This is the left one of two cantilevers that carry a robot's cross rails out over a press. Measure from the saddle's top, the frame's middle and the beam's front face. The saddle, whose edge lies 55 before the beam, holds it from below with four M8 screws at 212 from the middle, between 38 before the beam and 145 behind, and two 8 mm dowels. A size 20 rail, 1,480 long, starts 1,408 before the beam and lies 125 above the saddle, centred at 205, and must be straight. End plates meet it 1,515 before and 160 behind, with M6 screws 7 and 118 up. A belt idler is screwed to its inner face, at 180, 50 up and 1,010 before the beam, and two limit switches with M3 screws, 937 and 98 before it. On top stand two shock absorber blocks, each with two M6 screws at 192 and 226, 1,441.5 before the beam and 106.5 behind, and a rail cover with five M4 screws at 230. The loaded carriages put 300 N on it at 1,125 before the beam and 190 N at 985; it may sag 0.6 mm under the 300 N. We need 120 a year.

Sag governs, not strength, so the metal belongs at top and bottom. An extruded 6063 box gives that along the whole 1,675 mm: chords 12 thick, an inner wall of 8 for the idler's threads, and a skin and a middle web of 6. The outer skin bulges to 255. With a second moment of about 6 × 10⁶ mm⁴, 300 N at 1,070 mm from the saddle's edge and 190 N at 930 sag it just under 0.5 mm at the 300 N.

The chords also take the threads, for the rail above, the saddle below and the end plates.

An extrusion is not straight enough for a rail. A rib 4 wide and 3 high therefore runs beside the rail's seat, with a small relief in the corner for the wheel, and seat and rib are ground in one holding. The rail is clamped against the rib, and its threads are spotted through it. The dowel holes are reamed through the saddle once the member is set.

The model, in build123d:

```python
"""Left member."""

import math
from itertools import product as combinations
from typing import NamedTuple
from build123d import *

UP = (0, 0, 1)
DOWN = (0, 0, -1)
RIGHT = (1, 0, 0)
REAR = (0, 1, 0)
FRONT = (0, -1, 0)
PITCH = {3: 0.5, 4: 0.7, 5: 0.8, 6: 1, 8: 1.25, 10: 1.5, 14: 2}  # ISO 261
CORE = {3: 2.5, 4: 3.3, 5: 4.2, 6: 5, 8: 6.8, 10: 8.5, 14: 12}
CLEARANCE = {3: 3.4, 4: 4.5, 5: 5.5, 6: 6.6, 8: 9, 10: 11, 14: 15.5}  # ISO 273
CLINCH_NUT = {4: (5.4, 7.9), 5: (6.4, 8.7)}  # hole in the sheet, body
SUNK_HEAD = 2.24  # ISO 10642, in diameters
SHEET = 2
DOWEL_D, DOWEL_L, PIN_TIGHT, PIN_SLIP = 8, 20, 0.03, 0.02  # an m6 pin is pressed into a hole reamed under size, and slides in one reamed over size


class Guide(NamedTuple):
    """Profile rail and ball block to ISO 12090; rail_hole is the catalogue's hole for the rail's screws."""
    size: int
    rail_w: float
    rail_h: float
    height: float
    block_w: float
    block_l: float
    body_l: float
    gap: float
    across: float
    along: float
    block_screw: int
    block_thread: float
    rail_screw: int
    rail_screw_l: int
    rail_hole: float
    pocket_d: float
    pocket_h: float
    rail_kg_m: float
    block_g: int
    pitch: int = 60


GUIDE_15 = Guide(15, 15, 15, 28, 34, 61, 39, 4.3, 26, 26, 4, 6, 4, 16, 4.5, 7.5, 5.3, 1.45, 180)
GUIDE_20 = Guide(20, 20, 17.5, 30, 44, 78, 50, 4.6, 32, 36, 5, 7.5, 5, 20, 6, 9.5, 8.5, 2.21, 300)
RAIL_MARGIN = 20


class Drive(NamedTuple):
    """High-inertia servo motor with a 60 or 80 flange on a planetary reducer of size AE070 or AE090, with a DIN 6885 key.

    Heights count from the reducer's face. brake is the holding torque; rpm is the axis's top speed, of the motor's 5000.
    """
    watts: int
    torque: float
    frame: int
    motor_l: int
    motor_pilot: int
    motor_circle: int
    motor_shaft: int
    brake: float
    rpm: int
    ratio: int
    reducer_d: int
    reducer_l: int
    pilot: int
    bolt_circle: int
    screw: int
    shaft: int
    key: int
    shoulder: int
    shaft_l: int
    end_screw: int
    teeth_z: tuple
    motor_g: int
    reducer_g: int
    head: str = "Cap"

    @property
    def rotor_r(self):
        return 0.3 * self.frame

    @property
    def wheel_l(self):  # from the shaft's shoulder to the end washer
        return self.teeth_z[1] - self.shoulder


TRAVERSE_DRIVE = Drive(watts=750, torque=2.4, frame=80, motor_l=140, motor_pilot=70, motor_circle=90, motor_shaft=19, brake=0, rpm=4200, motor_g=2600,
                       ratio=10, reducer_d=90, reducer_l=85, pilot=68, bolt_circle=80, screw=6, reducer_g=3200,
                       shaft=22, key=6, shoulder=10, shaft_l=46, end_screw=8, teeth_z=(30, 53))
MAIN_DRIVE = TRAVERSE_DRIVE._replace(motor_l=170, brake=3.8, rpm=3000, teeth_z=(23, 47), motor_g=3400)
CROSS_DRIVE = Drive(watts=400, torque=1.3, frame=60, motor_l=115, motor_pilot=50, motor_circle=70, motor_shaft=14, brake=0, rpm=3600, motor_g=1300,
                    ratio=6, reducer_d=70, reducer_l=70, pilot=52, bolt_circle=62, screw=5, reducer_g=1400,
                    shaft=16, key=5, shoulder=8, shaft_l=36, end_screw=5, teeth_z=(18, 45), head="Button")
RUNNER_DRIVE = CROSS_DRIVE._replace(motor_l=150, brake=1.6, rpm=4500, ratio=8, teeth_z=(22, 44), motor_g=1800, head="Cap")


class Gearing(NamedTuple):
    """Pinion and square rack, 20 degree pressure angle."""
    module: float
    teeth: int
    rack: int
    rack_screw: int
    rack_screw_l: int

    @property
    def radius(self):
        return self.module * self.teeth / 2

    @property
    def step(self):
        return self.module * math.pi


MAIN_GEARING = Gearing(2, 24, 20, 5, 25)
RUNNER_GEARING = Gearing(1.5, 22, 17, 4, 20)
RACK_SCREW_IN = 6
BELT_T = 1.5
PULLEY_R = 23.25
IDLER_PLATE_T, IDLER_OFFSET, IDLER_SCREWS, IDLER_SCREW_ROWS, IDLER_SLOT = 12, 18, (40, 70), (-8, 8), 10
IDLER_PLATE_END = IDLER_SCREWS[1] + 13
TENSIONER_L = 12
TENSIONER_SCREWS = (-9, 9)
TENSIONER_X = IDLER_PLATE_END + IDLER_SLOT / 2  # the draw screw has 5 of travel; a belt takes 3
BELT_STANDOFF = 32  # from the face that carries the idler plate to the middle of the belt
CLAMP_L = 60
CLAMP_T = 9
CLAMP_ROWS = (-17.5, 17.5)
CLAMP_SCREWS = (-20, 20)
OVERTRAVEL = 5
SWITCH_H = 26
SWITCH_T = 18
SWITCH_SCREWS = (-7, 7)
SWITCH_SCREW_Y = 7
SWITCH_GAP, TRIP = 2, 2  # a limit switch opens that far past the stroke's end


class Absorber(NamedTuple):
    """Hydraulic shock absorber, held between two nuts in a steel block."""
    thread: int
    joules: int
    stroke: int
    body_l: int
    proud: int
    cap_d: int
    cap_l: int
    nut_flats: int
    holder: tuple
    axis_h: int
    screw: int
    screw_l: int
    screw_y: int
    grams: int

    @property
    def reach(self):  # from the holder's face to the cap's
        return self.proud + self.stroke + ROD_LEFT + self.cap_l


SMALL_ABSORBER = Absorber(thread=20, joules=41, stroke=13, body_l=68, proud=14, cap_d=14, cap_l=8, nut_flats=24,
                          holder=(25, 50, 50), axis_h=36, screw=6, screw_l=55, screw_y=17, grams=130)
ROD_LEFT = 4


class Chain(NamedTuple):
    """Cable chain: outer radius of its loop, and the lengths of its fixed and its moving run."""
    width: float
    height: float
    radius: float
    link: float
    fixed_run: float
    moving_run: float
    moving_seat: str  # the side of the last link that is screwed down
    screw_l: int = 6


SADDLE_T = 11.5
SADDLE_SCREW_X, SADDLE_SCREW_Y, SADDLE_DOWEL_Y = 212, (-38, 40, 102, 145), (-15, 123)
MEMBER_Y, MEMBER_H, MEMBER_INNER, MEMBER_FOOT, MEMBER_BULGE, MEMBER_TOP = (-1515, 160), 125, 180, 238, 255, 241
MEMBER_CHORD, MEMBER_WALL, MEMBER_SKIN, MEMBER_WEB_Z, MEMBER_GROOVES = 12, 8, 6, 46, (22, 92, 106)
TIE_T = 12
TIE_SCREW_X = (190, 225)
TIE_SCREW_IN = 7
CROSS_RAIL_X, CROSS_RAIL_Y, CROSS_RAIL_L, CROSS_STROKE = 205, -1408, 1480, 775
RIB_X, RIB_W, RIB_H, RAIL_SEAT_W, RELIEF = CROSS_RAIL_X + GUIDE_20.rail_w / 2, 4, 3, 22, 1
CROSS_ABSORBER_X = 209
CROSS_FLAG_T = 4
CROSS_BELT_Z = 50
RAIL_COVER_TOP = 182
RAIL_COVER_SCREW_X = 230
RAIL_COVER_SCREW_Y = (-1390, -900, -680, -450, 70)
DECK_FRONT = -260
REAR_GAP = 9
HANGER_BLOCK_Y = -80
STAGE_NOSE_ROW = 6
ARM_CHAIN = Chain(75, 35, 138, 46, 675, 85, "outer")


class Arm(NamedTuple):
    """A carriage with its telescopic arm: the first stage runs on the upright, the second on the first."""
    name: str
    y: float
    turn: float
    cross: tuple
    stroke: float
    guide: Guide
    drive: Drive
    gearing: Gearing
    motor_z: float
    outer_blocks: tuple
    first_w: float
    first_y: tuple
    first_top: float
    first_wall: float
    rail_y: float
    second_w: float
    second_d: float
    second_z: tuple
    end_screw: int
    hose_out_z: float
    pulley_y: float
    idler_y: float
    chain: Chain
    tall_chain: Chain
    cover_y: float

    @property
    def inner(self):  # the first stage's face toward the second
        return -self.second_w / 2 - self.guide.height

    @property
    def outer(self):
        return self.inner - self.first_w

    @property
    def upright(self):  # the upright's face toward the first stage
        return self.outer - self.guide.height

    @property
    def rear(self):  # the rear edge of deck and upright
        return self.first_y[1] + REAR_GAP

    @property
    def rear_top(self):  # of the rear plate
        return self.outer_blocks[1] + 15

    @property
    def sensor_z(self):
        return self.motor_z - self.drive.reducer_d / 2 - 30

    @property
    def back_wall(self):  # of the first stage, which takes one of the cap's screws
        return 2 * self.end_screw

    @property
    def idler_x(self):
        return self.outer + self.first_w / 2 + IDLER_OFFSET

    @property
    def belt_y(self):
        return self.first_y[0] - BELT_STANDOFF

    @property
    def pitch_y(self):  # the rack's pitch line
        return self.first_y[0] + STAGE_NOSE_ROW + RACK_SCREW_IN - self.gearing.rack + self.gearing.module

    @property
    def junction_z(self):  # the floor on which the crosswise chain ends
        return RAIL_COVER_TOP + 2 * self.chain.radius - self.chain.height

    @property
    def side(self):  # the member along which its belt runs
        return -1 if self.turn else 1

    @property
    def cross_body(self):
        return f"{self.name.lower()} cross"

    @property
    def first_body(self):
        return f"{self.name.lower()} lift"

    @property
    def second_body(self):
        return f"{self.name.lower()} telescope"


MAIN = Arm(name="Main", y=-1025, turn=0, cross=(-100, CROSS_STROKE - 100), stroke=1200, guide=GUIDE_20, drive=MAIN_DRIVE, gearing=MAIN_GEARING,
           motor_z=352, outer_blocks=(120, 330), first_w=50, first_y=(-50, 50), first_top=1108, first_wall=8, rail_y=20,
           second_w=60, second_d=100, second_z=(-122, 1110), end_screw=6, hose_out_z=135, pulley_y=330, idler_y=-1315,
           chain=Chain(76, 40, 130, 46, 1500, 180, "inner"), tall_chain=ARM_CHAIN, cover_y=MEMBER_Y[0] + 1)
RUNNER = Arm(name="Runner", y=-320, turn=180, cross=(110 - CROSS_STROKE, 110), stroke=1250, guide=GUIDE_15, drive=RUNNER_DRIVE, gearing=RUNNER_GEARING,
             motor_z=305, outer_blocks=(120, 290), first_w=30, first_y=(-40, 28), first_top=1120, first_wall=6, rail_y=0,
             second_w=70, second_d=40, second_z=(-65, 1103), end_screw=5, hose_out_z=10, pulley_y=420, idler_y=-1010,
             chain=Chain(76, 40, 105, 46, 805, 380, "inner"), tall_chain=ARM_CHAIN._replace(radius=128), cover_y=-1420)


def front(y=0):
    """Sketch plane (x, z); it extrudes to the front."""
    return Plane.XZ.offset(-y)


def aim(at, z, x=None):
    """The place of a piece whose origin lies at a point, with its z and x along the given ways."""
    return Location(Plane(at, x or (REAR if abs(Vector(z).X) > 0.5 else RIGHT), z))


def point(place, *at):
    return (place * Pos(*at)).position


def heading(place, way):
    return point(place, *way) - place.position


def grid(*axes):
    """All points whose coordinates are taken from the given numbers or lists."""
    return list(combinations(*(axis if isinstance(axis, (tuple, list, range)) else (axis,) for axis in axes)))


def about(middle, offsets):
    return [middle + offset for offset in offsets]


def both(size):
    return (-size, size)


def tapped_hole(size, depth):
    """A thread of that depth, drilled two pitches deeper."""
    core, end = CORE[size] / 2, depth + 2 * PITCH[size]
    section = [(0, 0), (size / 2, 0), (size / 2, -depth), (core, -depth), (core, -end), (0, -end - core / math.tan(math.radians(59)))]
    return Solid.revolve(Face(Wire.make_polygon([(r, 0, z) for r, z in section])), 360, Axis.Z)


def blind_hole(diameter, depth):
    """It ends in the drill's point."""
    r = diameter / 2
    return Solid.revolve(Face(Wire.make_polygon([(0, 0, 0), (r, 0, 0), (r, 0, -depth), (0, 0, -depth - r / math.tan(math.radians(59)))])), 360, Axis.Z)


class Dowels(NamedTuple):
    """Pins across a joint: their middles lie at spots. They are driven in from way, through the outer piece, and are tight in the other."""
    way: tuple
    spots: list

    def places(self):
        return [aim(spot, self.way) * Pos(0, 0, -DOWEL_L / 2) for spot in self.spots]

    def holes(self, thickness):
        return [aim(spot, self.way) * Solid.make_cylinder((DOWEL_D + PIN_SLIP) / 2, thickness) for spot in self.spots]

    def seats(self):
        return [aim(spot, self.way) * blind_hole(DOWEL_D - PIN_TIGHT, DOWEL_L / 2 + 4) for spot in self.spots]


class Bolts(NamedTuple):
    """A screwed joint: the heads bear at spots and face along way; the thread takes hold grip further in."""
    way: tuple
    spots: list
    size: int
    length: int
    grip: float
    head: str = "Cap"

    def places(self, inward=0):
        return [aim(spot, self.way) * Pos(0, 0, -inward) for spot in self.spots]

    def moved(self, place):
        return self._replace(way=tuple(heading(place, self.way)), spots=[tuple(point(place, *spot)) for spot in self.spots])

    def holes(self, diameter=None):
        """The holes through what the screws clamp."""
        radius = (diameter or CLEARANCE[self.size]) / 2
        cutter = Solid.make_cylinder(radius, self.grip, Plane((0, 0, -self.grip)))
        if self.head == "Sunk":
            rim = SUNK_HEAD * self.size / 2
            cutter = cutter.fuse(Solid.make_cone(radius, rim, rim - radius, Plane((0, 0, radius - rim))))
        return [place * cutter for place in self.places()]

    def pockets(self, diameter, height):
        """Counterbores or access holes over the heads."""
        return [place * Solid.make_cylinder(diameter / 2, height) for place in self.places()]

    def threads(self, through=0):
        """The tapped holes, two pitches longer than the screws reach, or through a wall of that thickness."""
        return [place * tapped_hole(self.size, max(through, self.length - self.grip) + 2 * PITCH[self.size]) for place in self.places(self.grip)]

    def clinch_holes(self):
        return self.seats(CLINCH_NUT[self.size][0], SHEET)

    def seats(self, diameter, depth):
        """Plain holes beyond the grip, for clinch nuts, stand-offs or screws with nuts."""
        return [place * Solid.make_cylinder(diameter / 2, depth) for place in self.places(self.grip + depth)]


class Track(NamedTuple):
    """A rail: place has x along it from its first end, and z off the face that carries it; its screws pass through a strip under it.

    Its threads are spotted through the rail itself, clamped in its place, and the two pieces are numbered as a pair.
    """
    guide: Guide
    place: Location
    length: float
    strip: float = 0

    def stations(self):
        return range(RAIL_MARGIN, self.length - RAIL_MARGIN + 1, self.guide.pitch)

    def bolts(self, stations=None):
        foot = self.guide.rail_h - self.guide.pocket_h
        return Bolts(UP, grid(stations or self.stations(), 0, foot), self.guide.rail_screw, self.guide.rail_screw_l, foot + self.strip).moved(self.place)

    def block_bolts(self, stations, grip, length):
        g = self.guide
        spots = [spot for s in stations for spot in grid(about(s, both(g.along / 2)), both(g.across / 2), g.height + grip)]
        return Bolts(UP, spots, g.block_screw, length, grip).moved(self.place)


def holder_bolts(absorber):
    """In a holder's frame: the origin at the foot of its face, x toward the carriage."""
    (length, _, height), size = absorber.holder, absorber.screw
    return Bolts(UP, grid(-length / 2, both(absorber.screw_y), height - size - 1), size, absorber.screw_l, height - size - 1)


SWITCH_BOLTS = Bolts(UP, grid(SWITCH_SCREWS, SWITCH_SCREW_Y, SWITCH_T), 3, 25, SWITCH_T)
CROSS_FLAG_BOLTS = Bolts(UP, grid(CLAMP_SCREWS, CLAMP_ROWS, CLAMP_T + CROSS_FLAG_T), 5, 25, CLAMP_T + CROSS_FLAG_T, "Sunk")


def idler_bolts(hand):
    """In an idler's frame: z along its axle from the face that carries the plate, the screws toward +x and to one hand."""
    return Bolts(UP, grid(IDLER_SCREWS, about(hand * IDLER_OFFSET, IDLER_SCREW_ROWS), IDLER_PLATE_T), 5, 20, IDLER_PLATE_T)


def tensioner_bolts(hand):
    return Bolts(UP, grid(TENSIONER_X + TENSIONER_L / 2, about(hand * IDLER_OFFSET, TENSIONER_SCREWS), IDLER_PLATE_T), 5, 20, IDLER_PLATE_T)


TIE_SPOTS = grid([s * x for s in (-1, 1) for x in TIE_SCREW_X], (TIE_SCREW_IN, MEMBER_H - TIE_SCREW_IN))
FRONT_TIE_BOLTS = Bolts(FRONT, [(x, MEMBER_Y[0] - TIE_T, z) for x, z in TIE_SPOTS], 6, 25, TIE_T)
REAR_TIE_BOLTS = Bolts(REAR, [(x, MEMBER_Y[1] + TIE_T, z) for x, z in TIE_SPOTS], 6, 25, TIE_T)
MEMBER_BOLTS = Bolts(DOWN, grid(both(SADDLE_SCREW_X), SADDLE_SCREW_Y, -SADDLE_T), 8, 25, SADDLE_T)
MEMBER_DOWELS = {s: Dowels(DOWN, grid(s * SADDLE_SCREW_X, SADDLE_DOWEL_Y, 0)) for s in (-1, 1)}
CROSS_TRACKS = {s: Track(GUIDE_20, aim((s * CROSS_RAIL_X, CROSS_RAIL_Y, MEMBER_H), UP, REAR), CROSS_RAIL_L) for s in (-1, 1)}
CROSS_STOP_REACH = OVERTRAVEL + SMALL_ABSORBER.reach - DECK_FRONT
CROSS_STOPS = {s: [aim((s * CROSS_ABSORBER_X, MAIN.y + MAIN.cross[0] - CROSS_STOP_REACH, MEMBER_H), UP, REAR),
                   aim((s * CROSS_ABSORBER_X, RUNNER.y + RUNNER.cross[1] + CROSS_STOP_REACH, MEMBER_H), UP, FRONT)] for s in (-1, 1)}


def rail_cover_bolts(s):
    return Bolts(UP, grid(s * RAIL_COVER_SCREW_X, RAIL_COVER_SCREW_Y, MEMBER_H + SHEET), 4, 10, SHEET, "Button")


def cross_idler_at(arm):
    return aim((arm.side * MEMBER_INNER, arm.idler_y, CROSS_BELT_Z), (-arm.side, 0, 0), FRONT)


def cross_switches(arm):
    """The front and the rear limit switch, which look up at the flag under the belt clamp; the rear one is also the home switch."""
    z = CROSS_BELT_Z + PULLEY_R + BELT_T - CROSS_FLAG_BOLTS.grip - SWITCH_GAP - SWITCH_H / 2
    ends = [arm.y + arm.side * HANGER_BLOCK_Y + end + past for end, past in zip(arm.cross, both(CLAMP_L / 2 + TRIP))]
    return [aim((arm.side * MEMBER_INNER, y, z), (-arm.side, 0, 0), (0, arm.side, 0)) for y in ends]


CUT = Mode.SUBTRACT


def member_section(s, stock=0):
    """The extruded box with its bulging outer face; s is -1 on the left and 1 on the right. It leaves the die with stock on the rail's seat and rib."""
    inner, top = MEMBER_INNER, MEMBER_H
    with BuildSketch(front(MEMBER_Y[1])) as section:
        for inset, mode in ((0, Mode.ADD), (MEMBER_SKIN, CUT)):
            with BuildLine():
                ThreePointArc((s * (MEMBER_FOOT - inset), 0), (s * (MEMBER_BULGE - inset), top / 2), (s * (MEMBER_TOP - inset), top))
                wall = inner + (MEMBER_WALL if inset else 0)
                Polyline((s * (MEMBER_TOP - inset), top), (s * wall, top), (s * wall, 0), (s * (MEMBER_FOOT - inset), 0))
            make_face(mode=mode)
        for low, high, reach in ((0, MEMBER_CHORD, MEMBER_FOOT), (MEMBER_WEB_Z, MEMBER_WEB_Z + MEMBER_SKIN, MEMBER_BULGE - 3), (top - MEMBER_CHORD, top, MEMBER_TOP)):
            Polygon((s * inner, low), (s * reach, low), (s * (reach + (2 if low == 0 else 0)), high), (s * inner, high), align=None)
        for x, width, high in ((RIB_X - stock, RIB_W + stock, RIB_H), (RIB_X - RAIL_SEAT_W, RAIL_SEAT_W, stock)):
            if high:
                with Locations((s * (x + width / 2), top + high / 2)):
                    Rectangle(width, high)
        with Locations((s * (RIB_X - RELIEF / 2), top)):  # the wheel runs out in it
            Rectangle(2 * RELIEF, 2 * RELIEF, mode=CUT)
        with Locations(*grid(s * inner, MEMBER_GROOVES)):
            Rectangle(4, 5, mode=CUT)
    return section.sketch


arm = RUNNER

s = arm.side
joints = [CROSS_TRACKS[s].bolts(), *(holder_bolts(SMALL_ABSORBER).moved(place) for place in CROSS_STOPS[s]), rail_cover_bolts(s), MEMBER_BOLTS, FRONT_TIE_BOLTS, REAR_TIE_BOLTS,
          *(bolts.moved(cross_idler_at(arm)) for bolts in (idler_bolts(s), tensioner_bolts(s))), *(SWITCH_BOLTS.moved(place) for place in cross_switches(arm))]
with BuildPart() as part:
    extrude(member_section(s), MEMBER_Y[1] - MEMBER_Y[0], dir=FRONT)
    add([hole for joint in joints for hole in joint.threads()] + MEMBER_DOWELS[s].seats(), mode=CUT)

result = part.part
```
